Two folding blades swing on pivots held between a propeller hub below and a plate above. Design the upper plate; 1,200 a year.

Datum: the rotor's shaft axis.
- Pivot pins, 6 diameter with 10 mm heads on top, at 38 to each side.
- Two spacers with M4 screws, on the same line at 18 to each side, hold the plate 15.7 above the hub.
- Each blade pulls its pivot outward with 2.3 kN at full speed; the plate takes half.
- Below it, a spring washer 22 across presses upward at each pivot with 80 N. The blade roots are 24 across.
- It spins in dust and wet, so it must be light and symmetrical.

Each pivot loads the plate with 1.15 kN, and the two pulls oppose each other through it. It is a tension link, so a flat bar shape suits it. I mill it from 6061 flat bar, 4 thick, and black anodise it.

The pin's bearing pressure is 1,150 / (6 × 4) = 48 MPa. At the pivot the section is (28 − 6) × 4 = 88 mm², which gives 13 MPa.

The width of 28 covers the washers and the 24 mm roots. The ends are round about the pivots, which leaves 11 mm of metal outside each hole and no idle mass at the largest radius. Overall length is 104.

The pivot holes have a 0.3 lead-in on top, where the pins enter. Two 4.5 holes take the spacers' screws, and a third lies in the middle.

The model, in FreeCAD:

```python
"""Hub plate."""

import math
import FreeCAD as App
import Part
from FreeCAD import Vector

CLEAR = {3: 3.4, 4: 4.5, 5: 5.5}  # clearance holes
PIN_LEAD_IN = 0.3
PIN_D = 6
PIVOT_X = 38
HUB_W = 28
HUB_PCD = 36
HUB_TOP_T = 4


def polar(radius, angle):
    return radius * math.cos(math.radians(angle)), radius * math.sin(math.radians(angle))


def lead_in(diameter, x, y, z, size):
    return Part.makeCone(diameter / 2, diameter / 2 + size, size, Vector(x, y, z - size))


def holes(diameter, points):
    return [Part.makeCylinder(diameter / 2, HUB_TOP_T, Vector(x, y, 0)) for x, y in points]


HUB_HOLES = [polar(HUB_PCD / 2, 90 * k) for k in range(4)]
PIVOTS = [(PIVOT_X, 0), (-PIVOT_X, 0)]

r = HUB_W / 2
outline = Part.Wire([
    Part.LineSegment(Vector(-PIVOT_X, -r, 0), Vector(PIVOT_X, -r, 0)).toShape(),
    Part.Arc(Vector(PIVOT_X, -r, 0), Vector(PIVOT_X + r, 0, 0), Vector(PIVOT_X, r, 0)).toShape(),
    Part.LineSegment(Vector(PIVOT_X, r, 0), Vector(-PIVOT_X, r, 0)).toShape(),
    Part.Arc(Vector(-PIVOT_X, r, 0), Vector(-PIVOT_X - r, 0, 0), Vector(-PIVOT_X, -r, 0)).toShape(),
])
plate = Part.Face(outline).extrude(Vector(0, 0, HUB_TOP_T))
plate = plate.cut(holes(PIN_D, PIVOTS) + holes(CLEAR[4], HUB_HOLES[::2] + [(0, 0)]))
plate = plate.cut([lead_in(PIN_D, x, y, HUB_TOP_T, PIN_LEAD_IN) for x, y in PIVOTS])

result = plate
Part.show(result)
```
